Design the right flank of a six-wheeled robot's hull. Datum: hull middle at mid-height, x forward; places are (x, height) in mm.

It carries three wheel bearings, 24 mm outside and 6 wide, with a 1.5 mm flange outward, at (0, -25) and (±167.5, -23). Each takes up to 600 N in a bump. Two 5 mm dowels from the inner wall arrive at (141.5, 0) and (178, 0). Deck and belly bear on it at heights ±42; both are 6 thick, end at x = ±208.5, are notched to ±33 in the middle, and are screwed down at x = ±44, ±128 and ±197. End plates butt against its inside at x = ±197 and are screwed through it at heights ±30.

Accessories bolt on at (0, 71.5) and (224, 0): a 14 mm bore, with 4 mm holes on 16 and 32 mm squares. Tyres turn 10 mm outside it. Outdoors, 300 a year.

One flat plate can do all of this, so I rout it from 6 mm ABS sheet, with no tooling. A bearing has 4.5 mm of its width in the plate, so 600 N presses with 600 / (24 x 4.5) = 5.6 MPa, which ABS bears.

The seats are bored 23.92 mm for a press fit, with a 0.3 mm lead-in on the outside, where the bearings enter. The dowel holes are 5.05 mm, so the plate slides on yet sets the seats true to the inner wall.

A tab rises through the deck's notch to 95 mm over mid-height and carries the upper accessory place. It is 62.8 mm wide at the root and narrows to the top. A front ear runs out to x = 248 for the other place. Below, a tongue fills the belly's notch.

Along the edges, 2 mm slots lead into 2.3 mm pilot holes, in which the deck and belly screws cut their own threads. The end plates' screws pass through 3.6 mm holes. Inside corners keep the cutter's 1.6 mm radius.

CAD program (build123d, mm):

```python
"""Right side plate. It is drawn with the front toward -x, and mirrored at the end, so that x then runs forward and y up from the hull's middle.

The inside lies on z = 0; the sheet's textured face and the seats' lead-ins lie outward, on z = 6.
"""

from build123d import *

LEFT, RIGHT = -1, 1
SIDES = (LEFT, RIGHT)
BOTH = (-1, 1)
SHEET = 6
ROOM = 84  # between belly and deck
MID_Z = 97
END_X = 197
CORNER_R = 1.6  # inside corners are left round by the cutter
BLEND_R, TIP_R = 2, 4
LOBE_X = 208.5
TAB_ROOT, TAB_TIP, TAB_TOP, TAB_R, TAB_PORT = 31.4, 27, 95, 3, 71.5
EAR_ROOT = LOBE_X + CORNER_R
EAR_LAND, EAR_TIP, EAR_HALF_H, EAR_PORT = 2, 248, 29, 224
TAIL_LAND, TAIL_X, TAIL_FALL = 1, 216, 2.5
SLOT_W, SLOT_L = 2, 5
SLOT_SINK, PILOT_D, PILOT_DEEP = 4, 2.3, 8.6  # the slot's depth in the sheet, and the hole drilled on from it
PLATE_HOLE = 3.6
WALL_SCREWS_X = (-128, -44, 44, 128)
SIDE_SCREWS_X = (-END_X, *WALL_SCREWS_X, END_X)
CORNER_SCREW = 30  # over and under MID_Z
DOWEL_FREE = 5.05
PORT_BORE, PORT_HOLE, PORT_INNER, PORT_OUTER = 14, 4, 16, 32
WHEELBASE = 167.5  # 21 pitches of chain less 0.5 of slack, which the ABS takes up when it is hot
CENTRE_DROP = 2  # the middle axles lie lower, so that the robot turns easily
TYRE_R = 72
WHEEL_BEARING_D = 24
SEAT_PRESS, SEAT_CHAMFER = 0.08, 0.3  # press fit for the bearings, whose flanges a sleeve on each axle keeps seated
WHEEL_SEAT_D = WHEEL_BEARING_D - SEAT_PRESS
DOWELS = [(-26, 23), (10.5, 23)]
WHEELS = [(side, x) for side in SIDES for x in (-WHEELBASE, 0, WHEELBASE)]


def axle_z(x):
    return TYRE_R + (CENTRE_DROP if x else 0)


def square(size):
    return [(i * size / 2, j * size / 2) for i in BOTH for j in BOTH]


def mirrored(half):
    """A whole outline from its half above the x axis."""
    return half + [(x, -y, *rest) for x, y, *rest in half[::-1] if y]


def rounded(corners, radius=0):
    """A sketch of a polygon; a corner is (x, y), or (x, y, its own radius)."""
    with BuildSketch() as outline:
        Polygon(*[corner[:2] for corner in corners], align=None)
        for x, y, *own in corners:
            if size := own[0] if own else radius:
                fillet(outline.vertices().sort_by_distance((x, y, 0))[0], size)
    return outline.sketch


def port_pattern(centres):
    with BuildSketch() as ports:
        with Locations(*centres):
            Circle(PORT_BORE / 2)
            with Locations(*square(PORT_INNER), *square(PORT_OUTER)):
                Circle(PORT_HOLE / 2)
    return ports.sketch


def screw_slots(mouths):
    """Slots and pilot holes that run in from an edge; a mouth is (x, y, angle of the slot)."""
    with BuildPart() as slots:
        with BuildSketch(Plane.XY.offset(SHEET)):
            with Locations(*[Location((x, y), angle) for x, y, angle in mouths]):
                SlotOverall(2 * SLOT_L, SLOT_W)
        extrude(amount=-SLOT_SINK)
        with Locations(*[Location((x, y, SHEET / 2), angle) for x, y, angle in mouths]):
            Cylinder(PILOT_D / 2, 2 * PILOT_DEEP, rotation=(0, 90, 0))
    return slots.part


def circles(centres, d):
    with BuildSketch() as holes:
        with Locations(*centres):
            Circle(d / 2)
    return holes.sketch


SEATS = [(x, axle_z(x) - MID_Z) for side, x in WHEELS if side == LEFT]
WALL_MOTOR, *WALL_SEATS = SEATS  # the motor sits on the front axle, which lies toward -x until the plate is mirrored


def round_motor(points, way):
    """Points given from the motor's axis, x toward the hull's near end, on a plate whose motor lies toward x = way."""
    return [(way * (WHEELBASE + x), WALL_MOTOR[1] + y) for x, y in points]


def side_plate(dowels):
    seat, edge = ROOM / 2, ROOM / 2 + SHEET
    tail = [(TAIL_X, edge - TAIL_FALL, TIP_R), (EAR_ROOT + TAIL_LAND, edge, 0), (EAR_ROOT, edge, 0), (EAR_ROOT, seat, CORNER_R)]
    ear = [(-EAR_ROOT, seat, CORNER_R), (-EAR_ROOT, edge, 0), (-EAR_ROOT - EAR_LAND, edge, 0), (-EAR_TIP, EAR_HALF_H, TIP_R)]
    tab = [(TAB_ROOT, seat, CORNER_R), (TAB_TIP, TAB_TOP, TAB_R), (-TAB_TIP, TAB_TOP, TAB_R), (-TAB_ROOT, seat, CORNER_R)]
    tongue = [(-TAB_ROOT, -seat, CORNER_R), (-TAB_ROOT, -edge, BLEND_R), (TAB_ROOT, -edge, BLEND_R), (TAB_ROOT, -seat, CORNER_R)]
    with BuildPart() as plate:
        with BuildSketch():
            add(rounded(tail + tab + mirrored(ear) + tongue + mirrored(tail)[len(tail):]))
            add(port_pattern([(0, TAB_PORT), (-EAR_PORT, 0)]), mode=Mode.SUBTRACT)
        extrude(amount=SHEET)
        add(screw_slots([(x, s * seat, 90) for x in SIDE_SCREWS_X for s in BOTH]), mode=Mode.SUBTRACT)
        extrude(circles([(i * END_X, j * CORNER_SCREW) for i in BOTH for j in BOTH], PLATE_HOLE), SHEET, mode=Mode.SUBTRACT)
        extrude(circles(dowels, DOWEL_FREE), SHEET, mode=Mode.SUBTRACT)
        with Locations(*[(x, y, SHEET) for x, y in SEATS]):
            CounterSinkHole(WHEEL_SEAT_D / 2, WHEEL_SEAT_D / 2 + SEAT_CHAMFER, counter_sink_angle=90)
    return plate.part


with BuildPart() as plate:
    add(side_plate(round_motor(DOWELS, -1)))
    mirror(about=Plane.YZ, mode=Mode.REPLACE)

result = plate.part
```
